Two equal hubs face each other across a closed, non-magnetic wall and turn a vacuum concentrator's rotor by magnets alone. Each holds six samarium-cobalt discs, 15 mm across and 5 mm thick, good to 250 °C, sealed under a 0.5 mm steel cover. The cover runs 1 mm from the wall.

Distances from the wall's surface:
- Both shafts are 7.98 mm thick, with a flat 3 mm off the axis, centred at 11 mm.
- On the rotor's side the hub ends against a bearing at 19 mm. It may touch only the inner ring, 17.1 mm across.
- There it turns in a 66 mm bore, which narrows to 24 mm from 13 mm on.

Torque is 0.16 N m at 1,800 rpm. The rotor's side sees vapour of dilute acids and ammonia at up to 100 °C. Make 2,000 a year.

Behind the magnets the hub must carry their flux from pole to pole, so it is a magnetic stainless steel, 430, turned from bar. A 7 mm flange with pockets 5 mm deep leaves 2 mm of steel for this.

The flange is 62 mm across and clears the 66 mm bore by 2 mm all round. The six pockets, 15.1 mm wide at radius 21 mm, leave 5.9 mm between neighbours and 2.4 mm outside. That rim holds each 7.4 g magnet against 0.0074 × 0.021 × 188² = 5.5 N, without glue.

The length follows from the bearing: 19 − 1 − 0.5 = 17.5 mm. The neck is 16 mm across, so it meets the inner ring only. An M4 set-screw hole lies 9.5 mm from the magnets' face, level with the shaft's flat.

A resin-bonded PTFE coat keeps acid off the steel. It goes on after the cover is welded, and cures at 220 °C, which the magnets stand. Plain PTFE needs about 370 °C, which they don't.

The bore is reamed to 8.1 mm before coating, to leave room for the coat. At about 0.025 mm a side this leaves 8.1 − 0.05 = 8.05 mm, 0.07 mm more than the shaft. An 8 mm bore would close to 7.95 mm, 0.03 mm less than the shaft.

The model, in CadQuery:

```python
"""Magnet hub; z = 0 is the magnets' face, 1.5 mm from the wall, and z points away from the wall."""

import cadquery as cq

HUB_R = 31
HUB_T = 7
HUB_BOSS_R = 8
HUB_H = 17.5
HUB_BORE = 8.1  # before coating, which leaves 8.05 for the 7.98 shaft
HUB_SCREW_Z = 9.5
MAGNET_T = 5
POCKET_D = 15.1
MAGNET_CIRCLE = 21
MAGNETS = 6
HUB_OUTLINE = [(HUB_BOSS_R - 0.3, HUB_H), (HUB_BOSS_R, HUB_H - 0.3), (HUB_BOSS_R, HUB_T), (HUB_R - 0.5, HUB_T), (HUB_R, HUB_T - 0.5), (HUB_R, 0)]


def half_section(outline):
    """Closes a turned outline along its axis."""
    return cq.Workplane("XZ").polyline([(0, outline[0][1]), *outline, (0, outline[-1][1])]).close()


hub = (
    half_section(HUB_OUTLINE)
    .revolve(360, (0, 0, 0), (0, 1, 0))
    .faces(">Z")
    .workplane()
    .hole(HUB_BORE)
)
pockets = (
    cq.Workplane("XY")
    .polarArray(MAGNET_CIRCLE, 0, 360, MAGNETS)
    .circle(POCKET_D / 2)
    .extrude(MAGNET_T)
)
screw = cq.Workplane("YZ", origin=(0, 0, HUB_SCREW_Z)).circle(2).extrude(HUB_BOSS_R)  # M4

result = hub.cut(pockets).cut(screw)
```
